This covers the jug of a stovetop espresso maker while coffee rises and while it is poured. Heights are from the jug's throat, radii from its axis.

- Throat: 31.8 mm inside radius, flaring outward above at 28° from upright. The pouring lip is opposite the hinge.
- A round-topped tube, 12 mm across, stands on the axis and ends at 5 mm; the lid may rest on it.
- Hinge pin at 35.7 mm radius, 7 mm up, with slight play. Its lug, 7 mm wide, is welded on top.
- A thumb lever is held by a 2.9 mm screw from below, 23.5 mm from the axis towards the hinge.
- Must never jam in the throat, and must pour while shut.
- Thumb force up to 10 N. Steam and coffee. 200,000 a year.

Jamming is the main risk, so the lid doesn't use the flare as its seat. It is 63 mm across, a little smaller than the throat, and rests on the tube's top. Its edge then hangs about 1.1 mm above the throat, 0.7 mm off the flare, which leaves room for the hinge's play.

It is pressed from 1.2 mm 304 and polished. The top is domed to a 130 mm radius, rising 3.9 mm; a flat disc this size could click in and out under the thumb.

To pour while shut, the edge behind the lip has a notch of 14 mm radius. It cuts 6.5 mm in and is over 20 mm wide, with 2 mm rounded corners.

A 3.2 mm hole, square to the dome, passes the lever's screw. There is no seal or latch: the lid stays shut by weight, and some steam escapes round it.

The part in CadQuery (millimetres):

```python
"""Lid, centred on the jug's axis, with the hinge towards +X. Z = 0 is its lower edge, 1.1 mm above the throat when shut."""

from math import sqrt
import cadquery as cq

LID_R = 31.5
LID_SPHERE = 130
LID_T = 1.2
POUR_X, POUR_R, POUR_FILLET = -39, 14, 2  # pouring notch behind the lip
LEVER_HOLE = 3.2
LUG_AT = 10.4
SPHERE_Z = -sqrt((LID_SPHERE - LID_T) ** 2 - LID_R**2)


def on_lid(angle):
    return (
        cq.Workplane("XY", origin=(0, 0, SPHERE_Z))
        .transformed(rotate=(0, angle, 0))
        .workplane(offset=LID_SPHERE)
    )


def ball(radius):
    # poles on the X axis, clear of the lid
    return cq.Workplane("XY", origin=(0, 0, SPHERE_Z)).sphere(radius, direct=(-1, 0, 0))


lid = (
    cq.Workplane("XY")
    .circle(LID_R)
    .extrude(LID_R / 2, both=True)
    .cut(cq.Workplane("XY").center(POUR_X, 0).circle(POUR_R).extrude(LID_R, both=True))
    .edges("|Z")
    .edges("<X")
    .fillet(POUR_FILLET)
    .intersect(ball(LID_SPHERE))
    .cut(ball(LID_SPHERE - LID_T))
    .cut(on_lid(LUG_AT).circle(LEVER_HOLE / 2).extrude(3 * LID_T, both=True))
)

result = lid
```
